Two rails stand on the sole of a vibrating plate compactor and carry its exciter, a housing with an unbalanced rotor. The exciter must come off for service.

- The exciter's foot has a flat, machined pad for each rail, 48 mm wide and 286 mm long.
- Three M16 × 40 screws hold each pad. Along the rail they sit at −110, 55 and 110 mm from the middle. The foot is 19 mm thick there, and each spring washer takes 3.5 mm.
- The rail is fixed for good to a 25 mm wear-steel sole, which is not flat to better than a millimetre or so.
- The rotor pulls with 35 kN, all round, at about 2,200 rpm. The worst screw sees about 16 kN.
- Needed: 600 a year

The screws reach 40 − 19 − 3.5 = 17.5 mm into the rail, a little over one diameter, which suits threads in S355. The rail is 24 mm thick. The thread runs 21 mm deep, so the screw can't bottom, and the 14 mm core hole goes on through to give the tap room.

A bar 44 mm wide and 286 mm long nearly fills the foot's pad and leaves 14 mm of steel on each side of the threads. Its corners are clipped by 15 mm.

It is laser cut from plate, drilled and welded to the sole. Only then are the top faced and the holes tapped. Welding moves both rails, and a foot screwed down on two uneven rails would be bent by its own screws. The top and the threads are masked when the rest is painted, so the joint clamps steel on steel.

The model, in CadQuery:

```python
"""Rail."""

import cadquery as cq

M16 = (16, 2)
WALL_R = 143
FOOT_CLIP = 15
RAIL_W = 44
RAIL_T = 24
FOOT_BOLT_YS = (-110, 55, 110)
RAIL_TAP = 21


def tap_drill(size):
    return round(size[0] - size[1], 1)


result = (
    cq.Workplane("XY")
    .box(RAIL_W, 2 * WALL_R, RAIL_T, centered=(True, True, False))
    .edges("|Z")
    .chamfer(FOOT_CLIP)
    .faces(">Z")
    .workplane(origin=(0, 0, RAIL_T))
    .pushPoints([(0, y) for y in FOOT_BOLT_YS])
    .cboreHole(tap_drill(M16), M16[0], RAIL_TAP)
)
```
